Each half of a take-apart yo-yo needs a metal core that joins its pieces and screws to the other half. Heights are from the middle of the string gap.

- Axle: M4 set screw, 14 mm long, shared equally by both halves.
- Centre bearing: 6.35 mm bore, 3.175 mm wide, centred on the gap. Both cores enter it and clamp its inner ring (8.2 mm across); the outer ring must run free.
- Shell and seat ring: 11 mm holes, stacked from 1.9 to 4.2. The seat has a 45-degree countersink, 12 mm across, at 1.9. Both must stay on for good, run true at 5,000 rpm and take a hand's twist.
- A plastic post is moulded round the core above 4.2. Stay within 17 mm across up to 6.4, 10 mm up to 8 and 7 mm up to 9.5. It is pulled with up to 100 N, and plastic must stay out of the thread.
- Under 100 ppm of lead; 400,000 a year.

This is nut and rivet in one, so the metal must both tap and spread. Unleaded brass C260 does both, but the grade itself allows up to 700 ppm of lead, so it is ordered with a certificate for under 100 ppm. It is turned from bar in one chucking, so that every diameter runs true to the others.

A 6.34 mm journal slides into the bearing and stops 0.3 mm short of the middle, so the two cores never meet. A 7.8 mm collar then bears on the inner ring alone. The 11.05 mm pilot is knurled to centre and drive shell and seat. A 15 mm flange backs them, and the pilot's rim is staked into the countersink.

Above the flange a 5.6 mm neck carries a 7.6 mm anchor, 1.2 mm wide. Its step offers 20.7 mm² to the plastic, so 100 N presses with under 5 MPa. The M4 thread runs to 8.6 mm, past the axle's end at 7 mm, which leaves room for the tap's lead. The last 0.4 mm is a plain 3.3 mm bore that shuts on the mould's pin.

CAD program (CadQuery, mm):

```python
"""Hub. The half's nut, tapped M4, and its rivet: shell and seat are clamped between its flange and its staked rim."""

from math import sqrt
import cadquery as cq

GAP = 2.8  # a tug brings it back; the wide R188 opens it to 4.4 for bind play
WALL_Z = GAP / 2
LEAD_IN = 0.3
EDGE = 0.15
SHEET = 1
POCKET_DEPTH = 1.8
POCKET_Z = WALL_Z + POCKET_DEPTH
FLOOR_Z = POCKET_Z + SHEET
PILOT_HOLE = 11  # in shell and seat
CENTRE_BORE = 6.35
CENTRE_W = 3.175
RECESS_Z = 1.9
AXLE_D = 4
JOURNAL_D, JOURNAL_Z = CENTRE_BORE - 0.01, 0.3  # slides in the R188's bore
COLLAR_D, COLLAR_Z = 7.8, CENTRE_W / 2  # bears on its inner ring only
PILOT_D = PILOT_HOLE + 0.05  # its straight knurl stands 0.15 over this, and centres and keys shell and seat; drawn plain
FLARE, STAKE_D = 0.5, 10  # an orbiting ring punch spreads the pilot's rim into the seat's countersink
FLANGE_D, FLANGE_T = 15, 1.2
NECK_D, ANCHOR_D, ANCHOR_W, HUB_TOP = 5.6, 7.6, 1.2, 9
HUB_BORE, THREAD_Z = 3.3, 8.6  # the tap's lead ends beyond the axle; the plain end shuts on the mould's pin
NECK_Z = FLOOR_Z + FLANGE_T
ANCHOR_Z = NECK_Z + ANCHOR_W

staked = True

if staked:
    r, dent = PILOT_HOLE / 2, FLARE * sqrt(PILOT_D / STAKE_D / 2)  # the punch's groove gives the flare its metal
    rim = [
        (STAKE_D / 2 - dent, RECESS_Z), (STAKE_D / 2, RECESS_Z + dent), (STAKE_D / 2 + dent, RECESS_Z),
        (r + FLARE, RECESS_Z), (PILOT_D / 2, RECESS_Z + FLARE - (PILOT_D / 2 - r))]
else:
    rim = [(PILOT_D / 2 - EDGE, RECESS_Z), (PILOT_D / 2, RECESS_Z + EDGE)]

section = [
    (AXLE_D / 2, JOURNAL_Z),
    (JOURNAL_D / 2 - LEAD_IN, JOURNAL_Z), (JOURNAL_D / 2, JOURNAL_Z + LEAD_IN), (JOURNAL_D / 2, COLLAR_Z),
    (COLLAR_D / 2, COLLAR_Z), (COLLAR_D / 2, RECESS_Z),
    *rim, (PILOT_D / 2, FLOOR_Z),
    (FLANGE_D / 2, FLOOR_Z), (FLANGE_D / 2, NECK_Z),
    (NECK_D / 2, NECK_Z), (NECK_D / 2, ANCHOR_Z),
    (ANCHOR_D / 2, ANCHOR_Z), (ANCHOR_D / 2, ANCHOR_Z + ANCHOR_W),
    (NECK_D / 2, ANCHOR_Z + ANCHOR_W), (NECK_D / 2, HUB_TOP),
    (HUB_BORE / 2, HUB_TOP), (HUB_BORE / 2, THREAD_Z), (AXLE_D / 2, THREAD_Z)]
hub = cq.Workplane("XZ").polyline(section).close().revolve(360, (0, 0, 0), (0, 1, 0))

result = hub
```
